House the mast camera so that it can tilt. The datum is the tilt axis, y; the camera looks along −x.

The front is closed by a 38 × 34 mm bezel on a 0.8 mm gasket, at x −12.2, with M2 screws at y ±15, z ±13. The camera, 27 × 23 mm, reaches 7.2 mm behind that face, and its lead needs room to bend. The yoke's cheeks stand at y ±19.5, and its floor 23.7 mm below the axis. At −y a 3 mm D shaft, flat 1 mm from its axis, reaches in to y −14.5 and drives with up to 0.3 N m. At +y the head turns on a fixed hollow pin in a bush, 10 mm outside and 4 mm wide; the lead comes through the pin. A fixed 2 mm pin, 7.5 mm above the axis, reaches in to y 17.5 and must end the travel at 45° down and 90° up. IP54; 150 a year.

The head carries a drive, a bearing and a stop in two side walls, so those walls need firm metal. It is milled from 6061.

It is 38 mm wide, which leaves 0.5 mm to each cheek, and 34 mm high like the bezel. The back is a half cylinder of 17 mm radius that reaches 22 mm from the axis. It clears the yoke's floor by 1.7 mm when the camera looks straight up; square corners would strike it.

A pocket of 29 × 25 mm, 25 mm deep, takes the camera and leaves about 18 mm behind it for the lead. The side walls are 4.5 mm thick. One has a D-shaped hole for the shaft. The other has the bush's 10 mm bore, which opens into the pocket and lets the lead in. Round it runs an arc groove 2.5 mm wide and 2 mm deep, whose ends meet the stop pin. Neither the shaft's hole nor the bush has a seal, so IP54 is still to be tested there.

The model, in build123d:

```python
"""Camera head. The origin is on the tilt axis, and it looks along -x."""

import math
from build123d import *

HEAD_BEZEL = (38, 34, 15, 13)
TILT_RANGE, TILT_STOP_R, TILT_STOP_W = (-45, 90), 7.5, 2.5
HEAD_FRONT, HEAD_BACK, HEAD_EDGE = -12.2, 5, 2
PITCH = {1.6: 0.35, 2: 0.4, 2.5: 0.45, 3: 0.5, 4: 0.7, 5: 0.8, 6: 1, 8: 1.25}  # ISO metric coarse
X = Vector(1, 0, 0)
Y = Vector(0, 1, 0)


def corners(across, up):
    return [(a * across, b * up) for a in (-1, 1) for b in (-1, 1)]


def outline(points, plane=Plane.XY, radius=0):
    """A closed outline; a point's third number, or else radius, rounds that corner."""
    with BuildSketch(plane) as sketch:
        Polygon(*[p[:2] for p in points], align=None)
        for x, y, r in [(*p, radius)[:3] for p in points]:
            if r:
                fillet(sketch.vertices().sort_by_distance((x, y, 0))[0], r)
    return sketch.sketch


def panel(xs, ys, plane=Plane.XY, radius=0):
    return outline([(xs[0], ys[0]), (xs[1], ys[0]), (xs[1], ys[1]), (xs[0], ys[1])], plane, radius)


def turned(*points):
    """Half the section of a round piece, as (diameter, z) or (diameter, z, chamfer)."""
    plain, section = [Vector(p[0] / 2, p[1]) for p in points], []
    for k, p in enumerate(points):
        beside = (plain[k - 1], plain[(k + 1) % len(plain)])
        section += [plain[k] + (q - plain[k]).normalized() * p[2] for q in beside] if len(p) > 2 else [plain[k]]
    return outline([(p.X, p.Y) for p in section], Plane.XZ)


def drill(spots, along, *steps):
    """Cuts a stepped hole, given as (diameter, depth) from its mouth, into the open piece at each spot."""
    tool = Solid.revolve(turned((0, steps[0][1]), *steps, (0, steps[-1][1])).face(), 360, Axis.Z)
    add([Plane(spot, z_dir=along).location * tool for spot in spots], mode=Mode.SUBTRACT)


def seat(d, depth, lead=0.5):
    return (d + 2 * lead, 0), (d, lead), (d, depth)


def tapped(d, depth):
    """A blind thread, with its tap drill running on."""
    core = round(d - PITCH[d], 2)
    return (d, 0), (d, depth), (core, depth), (core, depth + 2 * PITCH[d])


def stop_groove(r, width, ends, plane):
    """The arc in which a 2 mm stop pin swings between two angles."""
    slack = math.degrees((width - 2) / 2 / r) - 0.2
    with BuildSketch(plane) as groove:
        SlotArc(Edge.make_circle(r, start_angle=ends[0] + slack, end_angle=ends[1] - slack), width)
    return groove.sketch


width, height, across, up = HEAD_BEZEL
with BuildPart() as head:
    with BuildSketch(Plane.XZ):
        add(panel((HEAD_FRONT, HEAD_BACK), (-height / 2, height / 2)))
        with Locations((HEAD_BACK, 0)):
            Circle(height / 2)
    extrude(amount=width / 2, both=True)
    fillet([e for f in head.faces().filter_by(Plane.XZ) for e in f.edges() if e.center().X > HEAD_FRONT + 1], HEAD_EDGE)
    extrude(panel((-14.5, 14.5), (-12.5, 12.5), Plane.YZ.offset(HEAD_FRONT), 7), amount=25, mode=Mode.SUBTRACT)
    drill([(HEAD_FRONT, y, z) for y, z in corners(across, up)], X, *tapped(2, 6))
    drill([(0, width / 2, 0)], -Y, *seat(10, 6, 0.3))
    extrude(stop_groove(TILT_STOP_R, TILT_STOP_W, [90 + a for a in TILT_RANGE], Plane.XZ.offset(-width / 2)), amount=2, mode=Mode.SUBTRACT)
    with BuildSketch(Plane.XZ.offset(width / 2)):
        Circle(1.53)
        add(panel((-2, 2), (1.05, 2)), mode=Mode.SUBTRACT)  # for the tilt motor's 3 mm D shaft
    extrude(amount=-5, mode=Mode.SUBTRACT)

result = head.part
```
